A mast passes through a hole in a robot's deck, inside a cover split along the midline. Two equal pieces, one on each cover half, must close that hole against rain. Design one.

Datum: rear end of the cover's foot, on the midline; x forward.

- Cover foot: x 0 to 161, 42 mm to each side, corners cut by 9 mm. It ends 3.5 mm above the deck. Some rain gets in at the cover's top, runs down inside onto the pieces and leaves by a notch on the midline at each end of the foot, 8 mm wide and 5 mm high.
- Deck hole: x 20 to 153, 37 mm to each side.
- Mast tube: 60 × 40 mm, centre at x 98.6, leaning back 10°.
- Two 5 mm cables on the midline, at x 44.5 and 51.5, already connected when the covers go on.
- The covers come off for service and go back on.
- 300 pieces a year.

Cables that are already connected cannot be threaded, so the joint runs through them: each half has two half-round notches and half of the tube's opening.

Closed-cell foam, 5 mm thick, is pressed to 3.5 mm between cover and deck. That is just under a third, enough to follow both faces and still spring back after the covers have been off. Under the two drain notches it is not pressed and only lies on the deck, so water can creep under it to the deck hole, which is just 8 mm away at the front. Before the pieces are used, the cover's foot must be changed to run on beneath each notch as a sill 1.5 mm high, which presses the foam there too. The sill's top is then 5 mm above the deck, level with the free foam inside, and 3.5 mm of the notch stays open for the water to leave. The model below doesn't have these sills yet, as it shows only the foam piece.

The outline follows the cover's foot, with the same cut corners, and overlaps the deck hole by 5 mm at the sides. Each half reaches 0.5 mm past the midline, so the two press together. The opening is 39 mm wide for a 40 mm tube, which makes the foam grip it.

The foam grips the cables too. Notches 5 mm wide would be no smaller than the cables, and as the joint is pushed back by 0.5 mm, a gap of nearly that much could open beside each cable and let water through. So the notches are 3 mm wide and 1.5 mm deep from the midline. That is 1 mm less than the cable all round, and leaves at least 0.5 mm of squeeze when the joint is pushed back.

Being flat, the piece is simply cut by laser from sheet. Turned over, it serves the other side, so one shape does for both.

The model, in CadQuery:

```python
"""Mast boot. One half. The pair grips the tube and both cables, and covers the opening in the deck.

The rear end of the cover's foot is at x = -66 and the midline at y = 0. The piece is drawn lying on z = 0; DECK_Z and MAST_HIGH are heights above the ground.
"""

import math
import cadquery as cq


def tan(degrees):
    return math.tan(math.radians(degrees))


DECK_Z = 490
MAST_HALF = 42
MAST_BEVEL = 9
BOOT_X, BOOT_T, BOOT_PRESS = (-66, 96), 5, 0.5  # foam under the covers
MAST_TUBE = (60, 40, 3)
MAST_LEAN = 10
MAST_HIGH = 706
MAST_TOP_X = -5
MAST_LEAD = (-18, 0)
MAST_CABLES = {"power": (5, 3.5), "data": (5, -3.5)}  # thickness, and x from MAST_LEAD, the point midway between them
CABLE_PRESS = 1  # each notch is this much smaller than its cable all round, so that the foam grips it


def mast_x(z):
    return MAST_TOP_X + (MAST_HIGH - z) * tan(MAST_LEAN)


(x0, x1), (wide, deep, wall) = BOOT_X, MAST_TUBE
boot = (
    cq.Workplane("XY")
    .polyline([
        (x0, -BOOT_PRESS),
        (x1, -BOOT_PRESS),
        (x1, MAST_HALF - MAST_BEVEL),
        (x1 - MAST_BEVEL, MAST_HALF),
        (x0 + MAST_BEVEL, MAST_HALF),
        (x0, MAST_HALF - MAST_BEVEL),
    ])
    .close()
    .extrude(BOOT_T)
)

tube = (
    cq.Workplane("XY")
    .center(mast_x(DECK_Z + BOOT_T / 2), 0)
    .rect(wide, deep - 1)
    .extrude(BOOT_T)
    .edges("|Z")
    .fillet(1.5 * wall)
)
boot = boot.cut(tube)

for d, x in MAST_CABLES.values():
    notch = d - 2 * CABLE_PRESS
    boot = boot.cut(
        cq.Workplane("XY")
        .center(MAST_LEAD[0] + x, -notch / 2)
        .slot2D(2 * notch, notch, 90)
        .extrude(BOOT_T)
    )

result = boot
```
